The foot rest of a leg exercise machine is carried by two telescoping members, 2,000 a year, each sliding in a 14.4 mm bore. With the ankle axis as datum, the bore's mouth lies from 23 to 203 mm kneeward as the length is set; a hand stud clamps 31 mm inside the mouth, and a fixed end 251 mm inside it must stop the member at the shortest setting. A steel pin 8.9 mm in diameter crosses at the ankle axis and is fixed there, beyond the axis only a radius of 14.5 mm about it is free, because a clamp sleeve swings round it there, and each member takes 8 N m at the ankle plus 32 N crosswise when the foot points down.

The worst bending comes at the bore's mouth at the longest setting: 8 N m + 32 N × 0.203 m = 14.5 N m. A 14 mm tube with a 2 mm wall has a section modulus of 199 mm³, so it sees 73 MPa. S235 is enough, and it welds and chromes well.

The tube runs 274 mm kneeward, which is the 23 mm to the mouth plus the 251 mm to the fixed end, so its own end is the stop. At the longest setting 71 mm stay in the bore, with the stud 40 mm from the inner end.

At the ankle a 9 mm hole goes through both walls, so the cross pin is held at two places and can be welded at the far one. The tube ends 10 mm past the axis. That leaves 5.5 mm of metal beyond the hole, and 2.7 mm of free room for the head of an end plug as wide as the tube: √(14.5² − 7²) − 10.

The part in CadQuery (millimetres):

```python
"""Tibia tube."""

import cadquery as cq

TIBIA_D = 14
TUBE_WALL = 2
SPIGOT_END = 36  # the bore's fixed end, from the knee axis; ANKLE_MIN is the ankle axis from there, at the shortest setting
BOSS_SPIGOT = 9
ANKLE_MIN = 310
TIBIA_PAST = 10
diameter = TIBIA_D
x0 = SPIGOT_END - ANKLE_MIN
x1 = TIBIA_PAST

tube = (
    cq.Workplane("YZ")
    .workplane(offset=x0)
    .circle(diameter / 2)
    .circle(diameter / 2 - TUBE_WALL)
    .extrude(x1 - x0)
)

# the ankle hub's pin goes through both walls
pin_hole = cq.Workplane("XY").circle(BOSS_SPIGOT / 2).extrude(diameter, both=True)

result = tube.cut(pin_hole)
```
